A robot's hand tilts between two supports. This is the hollow one: a drive shaft passes through it. Measure outward along the tilt axis from the hand's centre, in mm.

- Housing: 56 bore from 47 to 62, its outer face at 62, with an O-ring round the bore and four M4 threads, 8 deep, on a 67 circle at 45° to the arm's length.
- Tilting body: a 40 × 52 × 7 ball bearing from 28.5 to 35.5 and a 56 × 70 × 8 lip seal from 37 to 45.
- Drive shaft: two bearings, 24 outside and 6 wide, at 31 to 37 and 62 to 68. Their outer rings must slide in, with slight end play.
- Oil and air must pass between the two sides.
- Gears turn from 74 outward; a plate begins 42 from the axis.
- Radial load up to 1.8 kN; the hand swings at 360°/s.
- 800 a year.

Everything here is round about one axis, so it is turned from C45 bar. The seal's track is induction-hardened to at least 45 HRC, because the lip would wear a groove in soft C45. The three bearing seats and the track are then ground.

The outside steps from a 40 mm journal to the 56 mm seal track, which runs on into the housing's bore as its pilot. With only a 0.5 mm chamfer the track would start 55 mm across, and its edge could cut the seal's lip as the part is pushed in. So this edge is rounded to 1.5 mm and polished, and the track starts at 53 mm. The round ends at 38, 0.5 mm short of where the lip runs. A 78 mm flange, 6 mm thick, lies on the housing and covers the O-ring. Four M4 screws hold it, and their heads end 2 mm below the gears.

The inner seats are 24.008 mm, so the drive shaft's bearings slide in without a load on the balls. The outer seat is 0.05 mm deeper than its bearing, which gives the end play.

Four 4 mm holes on a 32 mm circle pass oil and air, with 2 mm of wall outside them and at least 1 mm inside, each 0.5 mm less at the inner end's chamfers. Even with the full 15 mm to the housing as its lever, the load bends the journal to only 1,800 × 15 / 5,470 = 5 MPa before those holes are counted. Over a hole, the outer wall is a bridge 4 mm long, 7 mm wide and 2 mm thick, held at both ends. Even the whole load at its middle gives 1,800 × 4 / 8 / 4.67 = 193 MPa, and C45 yields at about 300 MPa, so the thin walls are acceptable.

CAD program (FreeCAD, mm):

```python
"""Trunnion."""

import math
import FreeCAD as App
import Part
from FreeCAD import Vector

BEARING_FIT = 0.012  # k5 to m5 under an inner ring, N7 round an outer one
SLIDING = 0.008
PLAY = 0.04
CLEAR = {3: 3.4, 4: 4.5, 5: 5.5, 6: 6.6, 8: 9, 10: 11, 12: 13.5, 16: 18.5}


def polar(radius, angle, at=(0, 0)):
    return at[0] + radius * math.cos(math.radians(angle)), at[1] + radius * math.sin(math.radians(angle))


def circle_of(pcd, count, start=0, at=(0, 0)):
    return [polar(pcd / 2, start + 360 * k / count, at) for k in range(count)]


TILT_BEARING = (40, 52, 7)
CROSS_BEARING = (12, 24, 6)
TILT_SEAL = (56, 70, 8)
WRIST_SIDE = 62
TILT_SIDE = 45
TRUNNION_D, TRUNNION_FLANGE, TRUNNION_SCREWS = 56, 78, circle_of(67, 4, 45)
TRUNNION_OIL_WAYS, TRUNNION_OIL_WAY_D = circle_of(32, 4), 4  # past the cross bearings: oil runs in by the lower ones, and the air leaves by the upper
CROSS_FLOAT = 0.05  # end play of the cross bearings' outer rings
TRACK_ROUND = 1.5  # where the seal's track starts; polished, so that it doesn't cut the lip
TILT_SEAL_Y = TILT_SIDE - TILT_SEAL[2]
TRUNNION_SHOULDER = TILT_SEAL_Y - 1.5
TRUNNION_END = TRUNNION_SHOULDER - TILT_BEARING[2]


def outline(points):
    """A face through corners (radius, height); a third number rounds that square corner."""
    corners = []
    for a, b, c in zip(points[-1:] + points[:-1], points, points[1:] + points[:1]):
        corner = Vector(b[0], 0, b[1])
        if b[2:]:
            into, onward = corner - Vector(a[0], 0, a[1]), Vector(c[0], 0, c[1]) - corner
            into.normalize()
            onward.normalize()
            middle = corner + (onward - into) * (b[2] * (1 - math.sqrt(0.5)))
            corners.append((corner - into * b[2], middle, corner + onward * b[2]))
        else:
            corners.append((corner,))
    edges = []
    for corner, following in zip(corners, corners[1:] + corners[:1]):
        if len(corner) == 3:
            edges.append(Part.Arc(*corner).toShape())
        edges.append(Part.LineSegment(corner[-1], following[0]).toShape())
    return Part.Face(Part.Wire(edges))


def turned(profile):
    """Revolves corners (radius, height) about the z axis."""
    return outline(profile).revolve(Vector(0, 0, 0), Vector(0, 0, 1), 360)


def broken(profile, size=0.5):
    """A lathe profile, listed anticlockwise, with a chamfer on each square outside corner that has no radius of its own."""
    out = []
    for a, b, c in zip(profile[-1:] + profile[:-1], profile, profile[1:] + profile[:1]):
        into, onward = Vector(b[0] - a[0], b[1] - a[1], 0), Vector(c[0] - b[0], c[1] - b[1], 0)
        cut = min(size, into.Length / 3, onward.Length / 3)
        into.normalize()
        onward.normalize()
        square = into.cross(onward).z > 0.99 and b[0] > 0 and not b[2:]
        out += [(b[0] - cut * into.x, b[1] - cut * into.y), (b[0] + cut * onward.x, b[1] + cut * onward.y)] if square else [b]
    return out


def holes(points, d, top, floor):
    """Drilled holes."""
    return [Part.makeCylinder(d / 2, top + 0.5 - floor, Vector(x, y, floor)) for x, y in points]


TRUNNION_FACE, CROSS_SEAT = WRIST_SIDE + 6, CROSS_BEARING[1] + SLIDING
CROSS_BEARINGS_Y = (TRUNNION_END + 2.5, TRUNNION_FACE - CROSS_BEARING[2])
CROSS_SHOULDER_Y, TILT_JOURNAL, TILT_TRACK = CROSS_BEARINGS_Y[0] + CROSS_BEARING[2], TILT_BEARING[0] + BEARING_FIT, TRUNNION_D - PLAY
TRUNNION_PROFILE = broken([
    (13, TRUNNION_END), (TILT_JOURNAL / 2, TRUNNION_END), (TILT_JOURNAL / 2, TRUNNION_SHOULDER), (21.9, TRUNNION_SHOULDER), (21.9, TRUNNION_SHOULDER + 1), (TILT_TRACK / 2, TRUNNION_SHOULDER + 1, TRACK_ROUND), (TILT_TRACK / 2, WRIST_SIDE),
    (TRUNNION_FLANGE / 2, WRIST_SIDE), (TRUNNION_FLANGE / 2, TRUNNION_FACE), (CROSS_SEAT / 2, TRUNNION_FACE), (CROSS_SEAT / 2, CROSS_BEARINGS_Y[1] - CROSS_FLOAT), (10.5, CROSS_BEARINGS_Y[1] - CROSS_FLOAT),
    (10.5, CROSS_SHOULDER_Y), (CROSS_SEAT / 2, CROSS_SHOULDER_Y), (CROSS_SEAT / 2, CROSS_BEARINGS_Y[0] - 0.5), (13, CROSS_BEARINGS_Y[0] - 0.5)])
TRUNNION_CUTS = holes(TRUNNION_SCREWS, CLEAR[4], TRUNNION_FACE, WRIST_SIDE - 0.5) + holes(TRUNNION_OIL_WAYS, TRUNNION_OIL_WAY_D, TRUNNION_FACE, TRUNNION_END - 0.5)

trunnion = turned(TRUNNION_PROFILE).cut(TRUNNION_CUTS)

result = trunnion
Part.show(result)
```
